Please design the part that keeps a pair of ball-screw bearings in their housing. Datum is the bearing axis and the floor of the housing's recess.

The outer rings are 26 mm across and stand 0.8 mm out of the floor. The inner rings, 15.1 mm across at their face, turn at up to 3,600 rpm with a 15 mm collar of the screw, and must not be touched. The recess is 36 mm wide, open at top and bottom, and 5 mm deep. A carriage comes right up to its mouth, so part and screws must stay inside. The housing has four M3 threads on a 25 mm square.

The screw pushes and pulls with up to 268 N. Each robot has two such bearing pairs, so 800 a year. Dry, indoors, some grease.

The plate must press on a ring 26 mm across, miss one of 15.1 mm and fit in 4.2 mm of depth. A flat piece of S235, 4 mm thick and 34 mm square, does it. It is laser-cut, then drilled and countersunk, and blackened against rust.

The 21 mm bore leaves a 2.5 mm wide land on the outer ring and about 3 mm of air around the inner one. Countersunk heads keep the screws within the plate, whose face ends 0.2 mm inside the recess.

The plate rests on the ring alone, so the screws bend its corners. At 0.5 N·m an M3 pulls about 0.5 / (0.2 x 0.003) = 830 N. Its lever to the ring's edge is 4.7 mm, and the corner there is 22 mm wide: 830 x 4.7 / (22 x 4² / 6) = 66 MPa. The weakest section runs across the middle of the bore, where 2 x 6.5 = 13 mm of plate are left. On each side of it two screws pull at 12.5 mm, and the ring's half circle pushes back at 8.3 mm on average: 2 x 830 x (12.5 - 8.3) / (13 x 4² / 6) = 201 MPa. That is under 235, but with little to spare, so the screws must not be tightened beyond 0.5 N·m. Four screws clamp with 3.3 kN against 268 N of thrust.

The model, in CadQuery:

```python
"""Retainer. The bearing axis is z; z = 0 is the face that lies on the outer ring, 0.8 mm out from the recess's floor, and +z points to the recess's mouth."""

import cadquery as cq

CLEARANCE = {2.5: 2.9, 3: 3.4, 4: 4.5, 5: 5.5, 6: 6.6, 8: 9}
RETAINER, RETAINER_THICK, RETAINER_BORE, RETAINER_PITCH, COUNTERSINK = 34, 4, 21, 25, 6.72
RETAINER_HOLES = [(a * RETAINER_PITCH / 2, b * RETAINER_PITCH / 2) for a in (-1, 1) for b in (-1, 1)]

retainer = (
    cq.Workplane("XY")
    .rect(RETAINER, RETAINER)
    .extrude(RETAINER_THICK)
    .edges("|Z")
    .fillet(3)
    .cut(cq.Workplane("XY").circle(RETAINER_BORE / 2).extrude(RETAINER_THICK))
)

result = (
    retainer.faces(">Z")
    .workplane(origin=(0, 0, RETAINER_THICK))
    .pushPoints(RETAINER_HOLES)
    .cskHole(CLEARANCE[3], COUNTERSINK, 90)
)
```
